We need a seat that holds an exchangeable heel wedge on the sole spring of a prosthetic foot. Measure from the shank axis and the floor.

The sole spring is 48 mm wide here. Its top is an arc of 125 mm radius with its crest 16 mm up, 7.5 mm behind the axis. From 22 mm behind, it falls straight at 6.5° to the rear, and from 18 mm ahead, straight at 11.9° to the toes. The wedge's foot reaches from 13.3 mm ahead to 23.5 mm behind and is 34 mm wide, with corners of 12 mm radius in front and 9 mm behind. Its underside is 17.2 mm up at the axis and rises 3.5° to the rear. A bead stands 0.6 mm out all round, 0.9 mm above that underside.

Walking presses the wedge with 2.4 kN. It must stay put at toe-off, yet pull out by hand. The spring flexes and gets wet. Yearly need: 2,000.

The seat has to follow a spring that bends at every step, so it is moulded in rubber and bonded on. A hard holder would peel at its edges.

Its underside is the spring's own curve. A skirt 0.8 mm thick, 59.5 mm long and 47.6 mm wide gives the adhesive nearly the full width of the spring and thins the edge where peeling would start.

The pocket is 1.8 mm deep with a groove for the bead halfway down, so the wedge snaps in and can be pulled out. Rubber lets the mould's core strip out of that groove. The floor is at least 1.4 mm thick, at the axis, where wedge and spring come closest. The rim is 2 mm wide round the pocket, and its flanks spread downward into the skirt. The rim's outer edge is rounded to 0.8 mm.

The part in FreeCAD (millimetres):

```python
"""Heel seat."""

import math
import FreeCAD as App
import Part
from FreeCAD import Vector

BASE_TOP = [(68, 13.1, 0), (51, 11.9, 120), (1.5, 17.5, 125), (-66, 3.3, 250), (-131.5, 5.4, 550), (-169, 11, 0)]
BASE_UNDER = [(68, 10.8, 0), (50, 9.3, 120), (-5, 12.1, 160), (-65, -1, 250), (-134.5, 1.5, 450), (-169, 7.5, 0)]
SEAT_TOP_Z, SEAT_LEAN, SEAT_H, SEAT_POCKET, SEAT_EDGE_R = 19, 3.5, 7, 1.8, 0.8
SEAT_RIM, SEAT_FOOT = (-15.3, 25.5, 38, 14, 11), (-22.5, 34, 47, 18, 15)
SKIRT, SKIRT_T = (-24.5, 35, 47.6, 19, 16), 0.8
WEDGE_FOOT = (-13.3, 23.5, 34, 12, 9)
WEDGE_BARB = 0.6
WEDGE_BARB_Z = 0.9
WIDE = 100


def face_line(corners):
    """A line of straights and tangent arcs through corners (x, z, radius)."""
    points, edges = [Vector(x, -WIDE / 2, z) for x, z, _ in corners], []
    here = points[0]
    for before, corner, after, (*_, radius) in zip(points, points[1:], points[2:], corners[1:]):
        come, go = (corner - before).normalize(), (after - corner).normalize()
        half = come.getAngle(go) / 2
        reach = radius * math.tan(half)
        start, end = corner - come * reach, corner + go * reach
        edges.append(Part.makeLine(here, start))
        if radius:
            middle = corner + (go - come).normalize() * (radius / math.cos(half) - radius)
            edges.append(Part.Arc(start, middle, end).toShape())
        here = end
    edges.append(Part.makeLine(here, points[-1]))
    return edges


def lifted(corners, rise):
    return [(x, z + rise, r) for x, z, r in corners]


def band(first, second):
    """The full-width solid between two faces of leaves."""
    outline = Part.Wire(face_line([*first, *reversed(second), first[0]]))
    return Part.Face(outline).extrude(Vector(0, WIDE, 0))


def strip(front, rear, width, front_r, rear_r, z=0):
    """The outline of a strip with rounded corners, seen from above."""
    up = Vector(0, 0, 1)
    front_x, front_y = front + front_r, width / 2 - front_r
    rear_x, rear_y = rear - rear_r, width / 2 - rear_r
    arcs = [
        Part.makeCircle(rear_r, Vector(rear_x, rear_y, z), up, 0, 90),
        Part.makeCircle(front_r, Vector(front_x, front_y, z), up, 90, 180),
        Part.makeCircle(front_r, Vector(front_x, -front_y, z), up, 180, 270),
        Part.makeCircle(rear_r, Vector(rear_x, -rear_y, z), up, 270, 360),
    ]
    edges = []
    for arc, after in zip(arcs, arcs[1:] + arcs[:1]):
        edges += [arc, Part.makeLine(arc.Vertexes[-1].Point, after.Vertexes[0].Point)]
    return Part.Wire(edges)


# the seat's top plane, its z axis leaning toward the toes
SEAT_PLANE = App.Placement(Vector(0, 0, SEAT_TOP_Z), App.Rotation(Vector(0, 1, 0), -SEAT_LEAN))


def wedge_root():
    """The wedge's foot with its bead, and the seat's pocket for it."""
    front, rear, width, front_r, rear_r = WEDGE_FOOT
    sections = []
    for depth, grow in ((SEAT_POCKET, 0), (WEDGE_BARB_Z, WEDGE_BARB), (0, 0)):
        sections.append(strip(front - grow, rear + grow, width + 2 * grow, front_r + grow, rear_r + grow, -depth))
    return Part.makeLoft(sections, True, True)


seat = Part.makeLoft([strip(*SEAT_FOOT, -SEAT_H), strip(*SEAT_RIM)], True, True)
top_edges = [e for e in seat.Edges if e.CenterOfMass.z > -0.01]
seat = seat.makeFillet(SEAT_EDGE_R, top_edges)
seat = seat.cut(wedge_root())
seat.Placement = SEAT_PLANE

# the bonding skirt
skirt = Part.Face(strip(*SKIRT)).extrude(Vector(0, 0, WIDE))
skirt = skirt.common(band(lifted(BASE_TOP, SKIRT_T), BASE_UNDER))

seat = seat.fuse(skirt)
seat = seat.cut(band(BASE_TOP, lifted(BASE_TOP, -SEAT_H)))

result = seat.removeSplitter()
Part.show(result)
```
